For a jaw cylinder on a sack gripper, the fixed pin on which the cylinder's tail swings.

- Datum: the outer face of the gripper's side cheek, 20 mm aluminium, which can be tapped. Round the pivot's axis the cheek gives at least 22 mm of flat to each side.
- The cylinder's tail eye has an 18 mm bore and is 24 mm wide. Its middle must lie 35.7 mm off the cheek, so that the cylinder lines up with its crank.
- The cylinder pushes with 1,870 N square to the pin and swings by about one degree, twice for each sack, 300 sacks an hour.
- The eye must stay on the pin and come off for service.
- Two a gripper, 120 a year.

The load hangs 35.7 mm off the cheek, which makes 67 N·m at the joint. A pin threaded into aluminium would work loose under that. I use a stepped sleeve that an M10 screw through its middle clamps hard to the cheek.

The collar is 36 mm across, inside the cheek's flat, and 23.5 mm long. With some 27 kN of preload the joint opens only at about 130 N·m, twice the load.

The journal is 18 mm across and 24.5 mm long, so the eye keeps 0.5 mm of end play when a large washer closes it. At the shoulder it bends with 1,870 N × 12.2 mm = 23 N·m, or 45 MPa across the bored section. The eye presses with 4.3 MPa.

C45 bar, turned, drilled 10.5 mm, parted off and blackened, gives a hard-wearing journal in few steps.

The model, in CadQuery:

```python
"""Cylinder pivot. Its collar is screwed hard to the cheek; the cylinder's tail swings on its journal."""

import cadquery as cq

LEAD = 0.5  # lead-in on seats, spigots and shaft ends
PLAY = 0.04  # off the shaft in a pilot or slip fit
BEAM_L = 340
CHEEK_T = 20
BUSH = (25, 30, CHEEK_T, 38, 3)
LEVER_T = 20
LEVER_X = BEAM_L / 2 + CHEEK_T + BUSH[4] + 0.2
RAM_EYE = 24
RAM_X = LEVER_X + LEVER_T + RAM_EYE / 2 + 0.5
TAIL_PIN = 18
TAIL_COLLAR = 36
TAIL_BORE = 10.5
TAIL_SHOULDER = RAM_X - RAM_EYE / 2 - 0.2 - BEAM_L / 2 - CHEEK_T
TAIL_L = TAIL_SHOULDER + RAM_EYE + 0.5

pivot = (
    cq.Workplane("XY")
    .circle(TAIL_COLLAR / 2)
    .extrude(TAIL_SHOULDER)
    .faces(">Z")
    .workplane()
    .circle((TAIL_PIN - PLAY) / 2)
    .extrude(TAIL_L - TAIL_SHOULDER)
    .faces(">Z")
    .edges()
    .chamfer(LEAD)
    .faces(">Z")
    .workplane()
    .hole(TAIL_BORE)
)

result = pivot
```
